Inside a model boat, one removable part is to hold the steering servo, a fuse holder (16 x 6.7 x 9 mm), a joined XT30 pair (20 x 10.2 x 5.2 mm) and a balance plug (4.7 x 10 x 7.8 mm). The last three lift out upward by hand, often.

Measure aft from the front edge of a flat bed 23 mm wide, and up from it. M2 inserts lie at 6 mm, 7.5 mm to port, and at 38 mm, 6 mm to starboard. A boss 6 mm wide and 6.5 mm high fills the first 6 mm on the centre line, then slopes down at 45 degrees. From 46.5 mm a casing rises 9.2 mm. Batteries flank the bed up to 22.5 mm.

The servo lies on its side, 8.2 mm thick, output to starboard at 29 mm. Its case is 16 mm long, from 25 to 41 mm, and reaches 11 mm to port. Its lugs seat 1.5 mm to port of centre, with M2 holes 6.3 mm ahead of the output and 14.3 mm behind. Its rod and clamp work 8 to 14 mm to starboard, 5 to 18 mm up. It pushes with up to 6.7 N.

A 2 mm deck lies on the bed, held by two screws. A notch 6.8 mm wide finds the boss, with 0.4 mm to spare on each side; the screws, with 0.15 mm round them in their 2.3 mm holes, then place the deck. Two posts, 7.1 mm high, take the servo's lugs, and the screws form their own threads in 1.6 mm holes.

Each plug sits between two sprung arms, 14 mm long and 1.6 mm thick, with barbs that overlap it by 0.4 mm. Bending that far strains an arm by 3 x 1.6 x 0.4 / (2 x 14²) = 0.5%, which PETG takes again and again. PLA would be more likely to snap.

The fuse stands on a wing to port, behind the batteries. The balance plug sits over the boss's slope, with its contacts down on a seat that caps them. The XT30 pair lies crosswise behind the servo, higher than the linkage and to port of it.

The part is printed solid, lying on its deck. Seats that reach out over the boss and the casing therefore grow at 45 degrees.

CAD program (CadQuery, mm):

```python
"""Carrier. Carries the servo on the bed, and the plugs and the fuse in its clips; its notch finds the grease boss.

x points aft, y to starboard and z up. The bed's front edge lies at x = -88, and its top at z = 16.5.
"""

import cadquery as cq

CLEAR = 60
M2_PILOT = 1.6
M2_CLEAR = 2.3
BED_FRONT, BED_HALF, BED_TOP = -88, 11.5, 16.5
DECK_T, DECK_FRONT, DECK_REAR, NOTCH_HALF, NOTCH_REAR = 2, BED_FRONT + 0.5, -42, 3.4, -75
POST_W, POST_H, POST_END = 5, 7.1, 2.7  # the servo's two posts
CARRIER_SCREWS = [(-82, -7.5), (-50, 6)]
SERVO_LENGTH = 16
SERVO_T = 8.2
SERVO_X, SERVO_Y, SERVO_Z = -59, 5, BED_TOP + DECK_T + SERVO_T / 2  # root of the spline
SERVO_HOLES = (-6.3, 14.3)  # from the output
SERVO_LUG_DEPTH = 6.5
XT30 = (10.2, 5.2, 9)
XT30_PLUG = 11
BALANCE_PLUG = (4, 10, 7.8)
BALANCE_RIB = (0.7, 0.8, 5.3)
FUSE_HOLDER = (16, 6.7, 9)
CLIP_ARM, CLIP_T, CLIP_BARB, CLIP_LEAD = 14, 1.6, 0.4, 1.5  # an arm bends by 0.5% of strain; 6 to 12 N lift a part out
CLIP_PLAY, CLIP_SLIT, KERB_T, KERB_H = 0.1, 0.5, 1.2, 1.2
XT30_AT, XT30_GRIP = (-42.4, -4, 36), (-7.5, 2.5)  # middle of the seat, and where the arms stand along it
FUSE_AT, FUSE_GRIP, WING_HALF = (-55, -16.8, 23.5), (-4, 4), 7  # on a wing to port of the servo
BALANCE_AT, BALANCE_GRIP, BALANCE_KERB = (-75, 0, 30.5), (-2.4, 2.4), 3  # the seat caps its contacts
CORBEL_Z = 26  # the XT30's clip reaches out over the pump casing from here


def span(x0, x1, y0, y1, z0, z1):
    """A block between the given faces."""
    return cq.Workplane("XY", origin=(x0, y0, z0)).box(x1 - x0, y1 - y0, z1 - z0, centered=False)


def clip(size, grip, kerb, stand):
    """A seat with a kerb at each end, between two barbed arms, for a part that lies along x. Origin in the middle of the seat, stand above its foot"""
    end, half, top = size[0] / 2 + CLIP_PLAY, size[1] / 2 + CLIP_PLAY, size[2]
    tip, barb = end + KERB_T, CLIP_PLAY + CLIP_BARB
    # the seat's ends grow out at 45 degrees for the printer
    seat = (
        cq.Workplane("XZ")
        .polyline([(grip[0], -stand), (grip[1], -stand), (grip[1], grip[1] - tip - KERB_T), (tip, -KERB_T), (tip, kerb),
                   (end, kerb), (end, 0), (-end, 0), (-end, kerb),
                   (-tip, kerb), (-tip, -KERB_T), (grip[0], -grip[0] - tip - KERB_T)])
        .close()
        .extrude(half - CLIP_SLIT, both=True)
    )
    side = [(half + CLIP_T, -stand), (half + CLIP_T, top + barb + CLIP_LEAD), (half + CLIP_BARB, top + barb + CLIP_LEAD),
            (half - barb, top + barb), (half, top), (half, top - CLIP_ARM)]
    arms = (
        cq.Workplane("YZ", origin=(grip[0], 0, 0))
        .polyline(side + [(-y, z) for y, z in reversed(side)])
        .close()
        .extrude(grip[1] - grip[0])
    )
    return seat.union(arms)


top, lug = BED_TOP + DECK_T, SERVO_Y - SERVO_LUG_DEPTH
carrier = (
    span(DECK_FRONT, DECK_REAR, -BED_HALF, BED_HALF, BED_TOP, top)
    .cut(span(DECK_FRONT, NOTCH_REAR, -NOTCH_HALF, NOTCH_HALF, BED_TOP, top))
    .union(span(FUSE_AT[0] - WING_HALF, FUSE_AT[0] + WING_HALF,
                FUSE_AT[1] - FUSE_HOLDER[1] / 2 - CLIP_PLAY - CLIP_T, 0, BED_TOP, top))
)
for x0, x1 in ((SERVO_HOLES[0] - POST_END, -SERVO_T / 2 - 0.1), (SERVO_LENGTH - SERVO_T / 2 + 0.3, DECK_REAR - SERVO_X)):
    carrier = carrier.union(span(SERVO_X + x0, SERVO_X + x1, lug - POST_W, lug, top, top + POST_H))

fuse_clip = clip(FUSE_HOLDER, FUSE_GRIP, KERB_H, FUSE_AT[2] - BED_TOP)
xt30_clip = clip((XT30[2] + XT30_PLUG, XT30[1], XT30[0]), XT30_GRIP, KERB_H, XT30_AT[2] - BED_TOP)
balance_clip = clip((BALANCE_PLUG[0] + BALANCE_RIB[0], *BALANCE_PLUG[1:]), BALANCE_GRIP, BALANCE_KERB, BALANCE_AT[2] - BED_TOP)
carrier = (
    carrier
    .union(fuse_clip.translate(FUSE_AT))
    .union(xt30_clip.rotate((0, 0, 0), (0, 0, 1), 90).translate(XT30_AT))
    .union(balance_clip.rotate((0, 0, 0), (0, 0, 1), 90).translate(BALANCE_AT))
)

# the clips lean out at 45 degrees over the grease boss and the pump casing
reach = NOTCH_REAR - DECK_FRONT
boss_room = (
    cq.Workplane("XZ")
    .polyline([(DECK_FRONT, BED_TOP), (NOTCH_REAR, BED_TOP), (DECK_FRONT, BED_TOP + reach)])
    .close()
    .extrude(NOTCH_HALF, both=True)
)
pump_room = (
    cq.Workplane("XZ")
    .polyline([(DECK_REAR, BED_TOP), (DECK_REAR + reach, BED_TOP), (DECK_REAR + reach, CORBEL_Z + reach), (DECK_REAR, CORBEL_Z)])
    .close()
    .extrude(CLEAR, both=True)
)
servo_pilots = (
    cq.Workplane("XZ", origin=(SERVO_X, lug, SERVO_Z))
    .pushPoints([(x, 0) for x in SERVO_HOLES])
    .circle(M2_PILOT / 2)
    .extrude(lug + BED_HALF)
)
screw_holes = (
    cq.Workplane("XY", origin=(0, 0, BED_TOP))
    .pushPoints(CARRIER_SCREWS)
    .circle(M2_CLEAR / 2)
    .extrude(DECK_T)
)

result = carrier.cut(boss_room).cut(pump_room).cut(servo_pilots).cut(screw_holes)
```
